- 100,000 a year, for the drive of a walking toy.
- Job: carry torque from a slipping clutch to two leg cranks and an eccentric, and keep them in phase. The cranks stand 180° apart.
- Positions along the axis from mid-length, in mm:
  - cranks: 24 to 32 at each end
  - eccentric: 8.6 to 17
  - bushes: 1.4 to 7.9 and -15.3 to -21.8
  - clutch disc grips from -15.3 to -9.3
- All of these are plastic and are pushed on from the ends.
- Retaining clips (DIN 6799, size 3.2, 0.6 thick) bear on the outer faces of the bushes, at 7.9 and -21.8. They hold a 29 N spring thrust between them.
- Torque: 0.2 N m at most, 77 rpm, both directions.
- The cranks' hubs have their own bearings, which take the paw loads.
- Indoors, lightly greased.

Six plastic parts must turn with this shaft and two of them must sit exactly half a turn apart. A hexagon does both without keys or flats: it drives on every side, and three of its 60° steps make 180°. I take 4 mm across flats and 64 mm overall, so the shaft fills both crank sockets.

The weakest section is the clip groove, 3.2 mm across. At 0.2 N m the shear there is 200/6.4 = 31 MPa, low for any steel, so a soft cold-heading grade will do.

Turning from hexagon bar would work, but at this volume it is quicker to crop wire and extrude it to shape in a die. The die also points the ends to 3.2 mm over the last 0.7 mm, which leads them into tight plastic sockets. Only the two grooves are cut, each 0.7 mm wide for a 0.6 mm clip, with their loaded outer sides 31.1 mm apart. Zinc plating keeps rust off.

The part in CadQuery (millimetres):

```python
"""Crankshaft. A hexagon with chamfered ends and two clip grooves."""

import math

import cadquery as cq

GROOVE_D = 3.2
GROOVE_W = 0.7
HEX, CRANKSHAFT_L = 4, 64
BUSH_L = 5
BUSH_Y = (2.9, -16.8)  # where the bushes' bodies start; a 1.5 mm flange on each lies inward of this
CLIP_YS = (BUSH_Y[0] + BUSH_L, BUSH_Y[1] - BUSH_L)  # two clips on the shaft stop the bushes and take the spring's thrust


def turned(profile):
    """A solid of revolution about Z from (r, z) corners."""
    return cq.Workplane("XZ").polyline(profile).close().revolve(360, (0, 0, 0), (0, 1, 0))


CLIP_GROOVES = [(CLIP_YS[0], CLIP_YS[0] + GROOVE_W), (CLIP_YS[1] - GROOVE_W, CLIP_YS[1])]
CRANKSHAFT_PROFILE = [(0, -CRANKSHAFT_L / 2), (1.6, -CRANKSHAFT_L / 2), (2.32, 0.7 - CRANKSHAFT_L / 2), (2.32, CRANKSHAFT_L / 2 - 0.7), (1.6, CRANKSHAFT_L / 2), (0, CRANKSHAFT_L / 2)]

shaft = (
    cq.Workplane("XY")
    .polygon(6, HEX / math.cos(math.radians(30)))
    .extrude(CRANKSHAFT_L / 2, both=True)
    .intersect(turned(CRANKSHAFT_PROFILE))
)
for a, b in CLIP_GROOVES:
    shaft = shaft.cut(turned([(GROOVE_D / 2, a), (HEX, a), (HEX, b), (GROOVE_D / 2, b)]))

result = shaft
```
